Disposable tips are the only pieces of an eight-channel pipette that touch the sample. Each instrument ships with eight, so 24,000 a year.
- Cone it fits: 6.8 mm at the end, widening 0.07 mm per mm, entering 9 mm deep. It must seal by a push of at most 7.5 N a tip.
- Collar, fixed by tip racks: 7.4 mm bore at the mouth, 8.5 mm outside, 11 mm high.
- Neighbours: tips stand at 9 mm pitch.
- Contents: 1,523 µl drawn in, without wetting the cone.
- Length: at most 90 mm.
- Removal: a plate with an 8 mm hole pushes on the collar's top.
- Use: dips into a trough and dispenses into 96-well plates; watery samples; used once; may be autoclaved at 121 °C.

The contents set the length. With the outside held under the 9 mm pitch, a 78 mm tip has about 1,730 µl below the cone, so a full draw stands about 6 mm short of it.

Medical PP suits contact with samples and stands 121 °C. The barrel wall is 0.27 to 0.39 mm, so this is a thin-wall moulding. One long core forms the whole inside, which widens steadily from a 0.7 mm orifice to let the core out. The gate is on the collar, away from the sample.

A taper gripping over its full 9 mm would be hard to push on. Only a band of at most 1.5 mm at the cone's end has interference, 0.03 mm on the diameter. Above it the bore is relieved by 0.04 mm and just steadies the tip.

The collar's top gives the plate a rim of about 0.25 mm all round outside its hole. Twenty shallow flutes run up the lower 7 mm of the collar.

CAD program (CadQuery, mm):

```python
"""Tip."""

import cadquery as cq

TAPER = 0.07
CONE_SEATED = 9
TIP_L, TIP_BORE, COLLAR_D, COLLAR_H = 78, 7.4, 8.5, 11
TIP_POINT, TIP_FLUTES = 23.5, 20
SEAL_BAND, SEAL_RELIEF = 1.5, 0.04


def tip_bore():
    """It holds 1730 µl under the cone, so a fill stands 6 below it. Only a narrow band at the cone's end grips and seals; the collar above just steadies the tip."""
    band = CONE_SEATED - SEAL_BAND
    seat = [((TIP_BORE - TAPER * depth + relief) / 2, TIP_L - depth)
            for depth, relief in ((COLLAR_H, 0), (band, 0), (band - 0.2, SEAL_RELIEF), (0, SEAL_RELIEF))]
    return (
        cq.Workplane("XZ")
        .polyline([(0, 0), (0.35, 0), (3.08, TIP_POINT), *seat, (0, TIP_L)])
        .close()
        .revolve(360, (0, 0, 0), (0, 1, 0))
    )


collar, shoulder = COLLAR_D / 2, TIP_L - COLLAR_H
flutes = (
    cq.Workplane("XY", origin=(0, 0, shoulder))
    .polarArray(collar + 0.1, 0, 360, TIP_FLUTES)
    .circle(0.4)
    .extrude(7)
)

result = (
    cq.Workplane("XZ")
    .polyline([(0, 0), (0.65, 0), (3.35, TIP_POINT), (3.7, shoulder), (collar - 0.05, shoulder), (collar, TIP_L), (0, TIP_L)])
    .close()
    .revolve(360, (0, 0, 0), (0, 1, 0))
    .cut(tip_bore())
    .cut(flutes)
)
```
